On the connection side of a motor's stator, one frame must guide twelve coils and hold their terminals. Datum: the core's end face and axis, one tooth on +x, z away from the core.

- Teeth 5.5 mm wide, every 30°, free from 22.2 to 32.6 mm from the axis. Peg holes of 2.5 mm at radius 34.2 mm, at 30°, 150° and 270°.
- Slot liners, 0.25 mm thick, stand 2.6 mm out of the core and must be shut in.
- Coils of 0.84 mm wire reach z = 6.9.
- Two pins per tooth, 1.2 x 8.5 mm, at (34.1, 4.44) and (34.1, -4.62). The coil's ends are wrapped on them.
- A ring board, 1.2 mm thick, lies at z = 7.5 on the pins. It has 1.8 mm holes in line with the peg holes and must be held before soldering.
- A cap with a 72.8 mm inside slips over the frame.
- 220 V. 20,000 a year.

The pins decide this frame. Each is pressed into a socket 0.04 mm too small and 2.7 mm deep, with 0.8 mm of plastic left between pin and core. A pin then ends at z = 9.3, which is 0.6 mm through the board. The outer walls are only 5.6 mm wide, so the wrapped wire has room beside them.

It is moulded in PA6-GF30 V0, stiff enough for the wire's pull. Rounded caps on the teeth overhang by 0.25 mm and shut the liners into a 2.7 mm rebate.

Three posts rise to 7.5 mm and carry the board. Studs of 1.6 mm on them pass through it and are melted into 3 mm heads, so the board needs no screws. The model shows them melted. The mould must make each stud 3.3 mm long: 1.2 mm for the board, and 2.1 mm that melt into a head 0.6 mm high. Under the core face, pegs place the frame. The 72.2 mm rim has a flat at 35.8 mm for the gate, whose stub thus stays clear of the cap.

The model, in build123d:

```python
"""Rear insulator. Its three studs are melted over the connection board."""

import math
from build123d import *

TEETH = 12
TOOTH_W = 5.5
TIP_BACK = 22.2
SLOT_BOTTOM = 32.6
PEG_R = 34.2
PEG_D = 2.3
PEG_L = 2.5
PEGS = 3
LINER_T = 0.25
LINER_PROUD = 2.6
INSULATOR_D, REBATE, INSULATOR_EDGE_R, TOOTH_GROOVE = 72.2, LINER_PROUD + 0.1, 0.8, (2.7, 2)
INSULATOR_T = REBATE + INSULATOR_EDGE_R
INNER_WALL, COIL_STOP = (1.1, 8, 7), (1.85, 5.6, 7)  # thick, wide, high
OUTER_WALL_T = 1.3
OUTER_WALL_H = 7.5
REAR_WALL_W = 5.6
STUD_D = 1.6
STUD_HEAD_D = 3
STUD_HEAD_H = 0.6
MOULD_DRAFT = 1
WIRE_D = 0.8
ENAMEL = 0.02
WIRE_R = WIRE_D / 2 + ENAMEL
LAYERS = (range(19, -1, -1), range(0, 20), range(19, 1, -1), range(4, 20))
LAYER_PITCH = 0.74
FIRST_SIDE = TOOTH_W / 2 + LINER_T + WIRE_R
TERMINAL_D = 1.2
TERMINAL_X = 34.1
TERMINAL_FLOOR = 0.8
TERMINAL_GRIP = 0.04
TERMINAL_BOSS_D = 3.2
RING_BOARD_T = 1.2
GATE_FLAT = 35.8  # on the rear insulator's rim, so that the stub of its gate stays clear of the cap


def polar(r, angle):
    return r * math.cos(math.radians(angle)), r * math.sin(math.radians(angle))


def turned(point, angle):
    v = Vector(point).rotate(Axis.Z, angle)
    return v.X, v.Y


HALF_PITCH = 180 / TEETH
PEG_PLACES = [polar(PEG_R, 360 / TEETH + 360 / PEGS * k) for k in range(PEGS)]
WRAP_R = TERMINAL_D / 2 + WIRE_R
TERMINALS = [(TERMINAL_X, FIRST_SIDE + WRAP_R), (TERMINAL_X, WRAP_R - FIRST_SIDE - (len(LAYERS) - 1) * LAYER_PITCH)]


def insulator(wall_w):
    """End frame of the winding: a cap on each tooth between walls, and pegs into the core. The liners' ends lie in a rebate under the cap's rounded head."""
    inner = TIP_BACK - INNER_WALL[0]
    with BuildPart() as frame:
        with BuildSketch():
            Circle(INSULATOR_D / 2)
            RegularPolygon(SLOT_BOTTOM, TEETH, major_radius=False, rotation=HALF_PITCH, mode=Mode.SUBTRACT)
        extrude(amount=REBATE)
        with BuildPart(mode=Mode.PRIVATE) as tooth:
            with BuildSketch(Plane.YZ.offset(TIP_BACK)):
                with Locations((0, REBATE)):
                    SlotOverall(TOOTH_W + 2 * LINER_T, 2 * INSULATOR_EDGE_R)
                split(bisect_by=Plane.ZX.offset(REBATE))
                Rectangle(TOOTH_W, REBATE, align=(Align.CENTER, Align.MIN))
            extrude(amount=SLOT_BOTTOM - TIP_BACK)
            with Locations((inner, 0)):
                Box(*INNER_WALL[:2], REBATE, align=(Align.MIN, Align.CENTER, Align.MIN))
            for (thick, wide, high), at in ((INNER_WALL, inner), (COIL_STOP, inner), ((OUTER_WALL_T, wall_w, OUTER_WALL_H), SLOT_BOTTOM)):
                with BuildSketch(Plane.XY.offset(REBATE)):
                    with Locations((at, 0)):
                        Rectangle(thick, wide, align=(Align.MIN, Align.CENTER))
                extrude(amount=high - REBATE, taper=MOULD_DRAFT)
            # cored out from below
            with BuildSketch():
                with Locations(((TIP_BACK + SLOT_BOTTOM) / 2, 0)):
                    SlotOverall(SLOT_BOTTOM - TIP_BACK - 1, TOOTH_GROOVE[0])
            extrude(amount=TOOTH_GROOVE[1], taper=2 * MOULD_DRAFT, mode=Mode.SUBTRACT)
        with PolarLocations(0, TEETH):
            add(tooth.part)
        with Locations(*PEG_PLACES):
            Cone(PEG_D / 2 - 0.1, PEG_D / 2, PEG_L, align=(Align.CENTER, Align.CENTER, Align.MAX))
    return frame.part


def terminal_frame(stud_l):
    """The rear frame without its studs' heads: two sockets for terminals at each tooth, and three studs for the board. Here they end flush with the board; as moulded they are 3.3 long, and lead it onto the terminals."""
    sockets = [turned(p, 360 / TEETH * k) for k in range(TEETH) for p in TERMINALS]
    with BuildPart() as frame:
        add(insulator(REAR_WALL_W))
        split(bisect_by=Plane.ZX.offset(-GATE_FLAT))
        with Locations(*[(*p, REBATE) for p in sockets]):
            Cylinder(TERMINAL_BOSS_D / 2, INSULATOR_T - REBATE, align=(Align.CENTER, Align.CENTER, Align.MIN))
        with Locations(*[(*p, INSULATOR_T) for p in sockets]):
            Hole((TERMINAL_D - TERMINAL_GRIP) / 2, INSULATOR_T - TERMINAL_FLOOR)
        with BuildSketch(Plane.XY.offset(REBATE)):
            with Locations(*PEG_PLACES):
                Circle(STUD_HEAD_D / 2)
        extrude(amount=OUTER_WALL_H - REBATE, taper=MOULD_DRAFT)
        with Locations(*[(*p, OUTER_WALL_H) for p in PEG_PLACES]):
            Cone(STUD_D / 2 + 0.02, STUD_D / 2 - 0.02, stud_l, align=(Align.CENTER, Align.CENTER, Align.MIN))
    return frame.part


with BuildPart() as frame:
    add(terminal_frame(RING_BOARD_T))
    with Locations(*[(*p, OUTER_WALL_H + RING_BOARD_T) for p in PEG_PLACES]):
        Cylinder(STUD_HEAD_D / 2, STUD_HEAD_H, align=(Align.CENTER, Align.CENTER, Align.MIN))

result = frame.part
```
